This is the backbone of a stereo camera head on a vineyard robot. Coordinates run from its centre: first along the row, then up.

- Two arms carry it. Their brackets take M8 x 16 screws through 6 mm at (±203.05, 31.15) and (±203.05, -6.95). The same head must also fit upside down.
- Lenses, 30 in diameter with foam rings of 37.5, look through at (±38, 0).
- Screwed onto it: camera bracket, M4 at (±12, 36); flash board, M3 at (-128, ±50) and (-78, ±50); front sheet, M4 at (±143, ±38).
- M4 screws pass at (±100, ±33.6) and (±141, 0), and a 12 mm cable bush at (-128, 0).
- Under a 150 N jolt square to it at the centre, the cameras must stay parallel within 0.1°.
- Outdoors; 40 a year.

Stiffness decides the thickness. The jolt on a span of 406 bends the plate by 15.2 N m. At 12 mm, counting only the 88 left beside a lens hole, the cameras tilt against each other by about 0.07° if their bracket follows the plate. At 6 mm it would be eight times that.

The plate is 6061-T6, 444 x 124, laser-cut with the lens and cable holes. The small holes are then drilled and tapped in a jig. A thickness of 12 also gives the M8 screws 10 mm of thread, so they need no nuts.

Turning the head over moves the brackets' holes to the other side of the centre line. So there are eight M8 threads, at ±31.15 and ±6.95, of which four are used. The lens holes are 36, which squeezes the foam rings by 1.5. Edges are broken, and the plate is anodised.

CAD program (CadQuery, mm):

```python
"""Head plate."""

import cadquery as cq

INCH = 25.4
SIDES = (-1, 1)
CORNERS = [(sx, sy) for sy in SIDES for sx in SIDES]
FORK_TOP = 608
TUBE = 40
PROFILE = 1.5 * INCH  # slotted rails, posts and their hole pitch
RAIL_Z = FORK_TOP + TUBE + PROFILE / 2
POST_Z = RAIL_Z + PROFILE / 2
SIDE_RAIL = 368
POST_Y = (SIDE_RAIL + PROFILE) / 2
ARM_TOP = POST_Z + 12 * PROFILE
ANGLE_HOLES = (PROFILE / 2, 1.5 * PROFILE)
HEAD_Z, HEAD_PLATE = 1055, (2 * POST_Y + PROFILE, 124, 12)
HEAD_COVER_END_SCREW = 141
SHEET_SCREW = (143, 38)
LENS_HOLE = 36
SINK = (280, 170, 26)
FINS = 26
FIN_T = 2
FIN_PITCH = (SINK[1] - FIN_T) / (FINS - 1)
STACK_SCREW = (100, 5 * FIN_PITCH)
LED_LEAD_X = -128
BASELINE = 76
CAMERA_FOOT_SCREW = (12, 36)
STROBE_X = -103
STROBE_SCREW = (25, 50)
EDGE_BREAK = 0.3  # on the cut edges of what is too long for the tumbler


def four(x, y):
    return [(sx * x, sy * y) for sx, sy in CORNERS]


HEAD_BOLTS = [at for s in ANGLE_HOLES for at in four(POST_Y, ARM_TOP - PROFILE - s - HEAD_Z)]  # a head bolts on either way up
CAMERA_FOOT_SCREWS = [(side * CAMERA_FOOT_SCREW[0], CAMERA_FOOT_SCREW[1]) for side in SIDES]
STROBE_SCREWS = [(STROBE_X + x, y) for x, y in four(*STROBE_SCREW)]
COVER_END_SCREWS = [(side * HEAD_COVER_END_SCREW, 0) for side in SIDES]
LENSES = [(side * BASELINE / 2, 0) for side in SIDES]
LED_LEAD_D = 12

plate = (
    cq.Workplane("XY")
    .box(*HEAD_PLATE, centered=(True, True, False))
    .edges("|Z")
    .fillet(4)
    .faces(">Z")
    .workplane(origin=(0, 0, 0))
    .pushPoints(LENSES)
    .hole(LENS_HOLE)
    .pushPoints([(LED_LEAD_X, 0)])
    .hole(LED_LEAD_D)
    .faces("<Z or >Z")
    .edges()
    .chamfer(EDGE_BREAK)
)

# Plain, tapped and countersunk holes
plate = (
    plate.faces(">Z")
    .workplane(origin=(0, 0, 0))
    .pushPoints(HEAD_BOLTS)
    .cskHole(8, 8 + 2 * EDGE_BREAK, 90)
    .pushPoints(CAMERA_FOOT_SCREWS + four(*SHEET_SCREW))
    .hole(4)
    .pushPoints(STROBE_SCREWS)
    .hole(3)
    .pushPoints(COVER_END_SCREWS + four(*STACK_SCREW))
    .hole(4.5)
)

result = plate
```
